The cargo bed of an orchard platform has a 1.2 mm steel floor on two lengthwise beams, 80 mm deep and 40 mm wide, with 560 mm between their inner faces. Two cross members bridge that gap, 640 mm apart, and this is one of them: it holds the floor up level with the beams' tops and keeps the beams upright. The whole 100 kg of cargo may stand on the middle of one. The folded lift leaves at least 90 mm free below the floor there. Rain and fruit juice run over it, and 600 a year are needed.

This is a short beam with square ends, so a length of rectangular tube, sawn and welded in, is all it takes. I use 60 x 30 x 1.5 mm in S235, on edge and 560 mm long.

With 981 N in the middle, and the ends taken as free, the moment is 137 N m. The tube's 4,000 mm³ brings that to 34 MPa. Strength would allow a shallower tube, but 60 mm gives a tall weld on each beam's side, and that weld is what keeps the beams from rolling over. It still leaves 30 mm above the folded lift.

The 30 mm top gives the thin floor a flat land to rest on. There are no holes; the powder coat goes on after the bed is welded.

The model, in CadQuery:

```python
"""Inner joist: the cross member between the two beams. It runs along z, and y is up."""

import cadquery as cq

PLAY = 0.5  # end play of pinned parts
FOLLOWER_W = 25.5
PAD_T = 3
SHIM = 2.5
CHASSIS_X, CHASSIS_T = 320, 2.5
CHASSIS_IN = CHASSIS_X - CHASSIS_T
FRAME = (30, 60, 1.5)
BEARER = (40, 80, 2)
RAIL = (65, 30, 6)
TIE_X = CHASSIS_IN - RAIL[2] - PLAY - PAD_T - FOLLOWER_W  # where the lift's rollers begin, from the machine's middle
SEAT_X = TIE_X - SHIM  # the beams' inner faces, from the machine's middle
BEARER_X = SEAT_X + BEARER[0] / 2


def corner_radius(wall):
    return 1.5 * wall


def box_tube(section, length):
    """Sawn tube along z."""
    width, height, wall = section
    outer = cq.Workplane("XY").box(width, height, length).edges("|Z").fillet(corner_radius(wall))
    inner = (
        cq.Workplane("XY")
        .box(width - 2 * wall, height - 2 * wall, length)
        .edges("|Z")
        .fillet(corner_radius(wall) - wall)
    )
    return outer.cut(inner)


def make_inner_joist():
    return box_tube(FRAME, 2 * BEARER_X - BEARER[0])


result = make_inner_joist()
```
